Cover the sensor board on the tail of a small motor, so that loose screws and fingers stay off its contacts and spinning magnet. The cover must go on and come off by hand.

Datum: the board's centre on the side facing the motor, z away from the motor. The board is 25 mm round and 1.6 mm thick, with an 18 mm wide lobe out to x = 22.4. A connector on the lobe is 16 mm wide and 6 mm high from the datum, and its plug enters along -x. The plug's latch starts at x = 18.9 and must stay free. The connector's six solder tails stand out on the motor's side of the lobe, at x = 12, to z = -1.5. The magnet is 14 mm across and ends at z = 6.4; its shaft ends at 6.6. The motor, 24.4 mm across, begins at z = -2.

There is room to z = 29. Dry indoor use; 3,000 a year.

Fitting by hand suggests a snap cover, and PP bends at a snap without cracking. It is injection moulded with walls of 1.2 to 1.9 mm, which thin to 1 mm outside the windows and to about 0.8 mm at the windows' outer corners.

The board lies against a ledge that overlaps its edge by 0.5 mm. Three barbs reach 0.45 mm behind its other side, with 0.3 mm of float so that they always close. Square backs would hold against any pull, so these slope at 45° and let the cover come off by hand. Each barb sits on a tongue between two slits 8.8 mm high, up to z = 6. Slits 2.4 mm high would end 0.1 mm below a square back and hardly help it to spring. The tongue is 3.8 mm wide at the mouth, narrower than the window above its barb, so none of the ledge stiffens it. It thins from 1.3 mm at the barb to 1 mm at its root. At a mean of 1.1 mm, it bends 0.45 mm over 6.75 mm, a strain of 1.5 x 1.1 x 0.45 / 6.75² = 1.6%, which PP bears.

At a modulus of 1400 MPa and a mean width of 4 mm, each tongue takes 1400 x 4 x 1.1³ x 0.45 / (4 x 6.75³) = 2.7 N to bend. With a friction of 0.3 on the slope that is a pull of 2.7 x 1.3 / 0.7 = 5 N a barb, or about 15 N for the cover, which a hand manages. The slits are at most 1.2 mm wide, too narrow for a finger or an M2 screw.

The inside of the roof is at z = 7.2, which leaves 0.6 mm beyond the shaft. The cover stops at x = 18, short of the plug's latch, and is open there for the connector. The mouth reaches z = -2.8, just over the motor's end. It is open under the lobe, so a loose screw or a finger could reach the connector's bare solder tails there. The board's designer is therefore asked to have all six bedded in polyamide hot melt out to z = -2, 0.5 mm past their tips, once the board is on the motor and before the cover is used. Until that is done, the tails stay within reach. Silicone would insulate them too, but its vapour fouls the commutator of a brushed motor like this one. The hot melt stays within the lobe's edge, so the cover still passes it. Above each barb a window runs through the roof, so mould steel can form the barb's back without a moving core.

The model, in CadQuery:

```python
"""Encoder cap. The board lies on a ledge, and three barbs snap behind it; the lobe is open for the plug."""

import math
import cadquery as cq

BOARD_D = 25
BOARD_T = 1.6
LOBE_W = 18
CAP_WALL, CAP_MOUTH, CAP_ROOM, CAP_PLAY = 1.2, -2.8, 7.2, 0.1
CAP_END = 18  # short of the plug's latch
CAP_LEDGE, CAP_BARB, CAP_BARBS = 0.6, 0.45, (70, 180, 290)  # three barbs, at these angles from the socket
CAP_FLOAT = 0.3  # from the barbs' sloped backs to the board's edge
CAP_WINDOW = (1.2, 4)  # over each barb, for the steel that forms its back
CAP_TONGUE_W, CAP_SLIT_W, CAP_SLIT_END = 3.8, 1.2, 6  # a tongue for each barb, narrower than its window, so that no ledge stiffens it
DRAFT, SHUT_OFF = math.tan(math.radians(1)), math.tan(math.radians(3))
CAP_TOP = CAP_ROOM + CAP_WALL


def level(z):
    return cq.Workplane("XY", origin=(0, 0, z))


def keyhole(z, grow, end):
    """The board's outline at that level, grown by that much."""
    r, w = BOARD_D / 2 + grow, LOBE_W / 2 + grow
    x = math.sqrt(r**2 - w**2)
    return level(z).moveTo(x, w).threePointArc((-r, 0), (x, -w)).lineTo(end, -w).lineTo(end, w).close()


def cap_outside():
    form = (
        keyhole(CAP_MOUTH, CAP_PLAY + CAP_WALL + 0.15, CAP_END + 1)
        .extrude(CAP_TOP - CAP_MOUTH, taper=1)
        .faces(">Z")
        .edges("not >X")
        .fillet(0.7)
    )
    end = cq.Plane(origin=(CAP_END, 0, CAP_MOUTH), xDir=(0, 1, 0), normal=(1, 0, SHUT_OFF))
    return form.cut(cq.Workplane(end).rect(40, 40).extrude(5))


def cap_window():
    """The one over a barb, from its back up through the roof."""
    (deep, wide), wall = CAP_WINDOW, BOARD_D / 2 + CAP_PLAY + 0.05
    low = -CAP_FLOAT - CAP_BARB

    def outline(plane, z):
        d = deep + (DRAFT + SHUT_OFF) * z
        return plane.moveTo(wall + DRAFT * z - d / 2, 0).rect(d, wide + 2 * SHUT_OFF * z)

    return outline(outline(level(low), low).workplane(offset=CAP_TOP - low), CAP_TOP).loft()


bore, reach, tip = BOARD_D / 2 + CAP_PLAY, CAP_END + 5, BOARD_D / 2 - CAP_BARB
# the barb's back slopes at 45 degrees, so that a pull frees it
barb = (
    cq.Workplane("XZ")
    .polyline([
        (bore + 0.3, -CAP_FLOAT - 2.1),
        (tip, -CAP_FLOAT - CAP_BARB - 0.2),
        (tip, -CAP_FLOAT - CAP_BARB),
        (bore + 0.3, -CAP_FLOAT + CAP_PLAY + 0.3),
    ])
    .close()
    .extrude(CAP_WINDOW[1] / 2, both=True)
)
# slits beside each barb's tongue, with draft toward the mouth
slits = (
    level(CAP_MOUTH)
    .center(bore, 0)
    .rarray(1, CAP_TONGUE_W + CAP_SLIT_W, 1, 2)
    .rect(4 * CAP_WALL, CAP_SLIT_W)
    .extrude(CAP_SLIT_END - CAP_MOUTH, taper=1)
)
window = cap_window()

cap = (
    cap_outside()
    .cut(keyhole(CAP_MOUTH, CAP_PLAY + 0.05, reach).extrude(BOARD_T - CAP_MOUTH, taper=0.6))
    .cut(keyhole(BOARD_T, CAP_PLAY - CAP_LEDGE, reach).extrude(CAP_ROOM - BOARD_T, taper=1))
)
for angle in CAP_BARBS:
    cap = (
        cap.cut(window.rotate((0, 0, 0), (0, 0, 1), angle))
        .union(barb.rotate((0, 0, 0), (0, 0, 1), angle))
        .cut(slits.rotate((0, 0, 0), (0, 0, 1), angle))
    )

result = cap
```
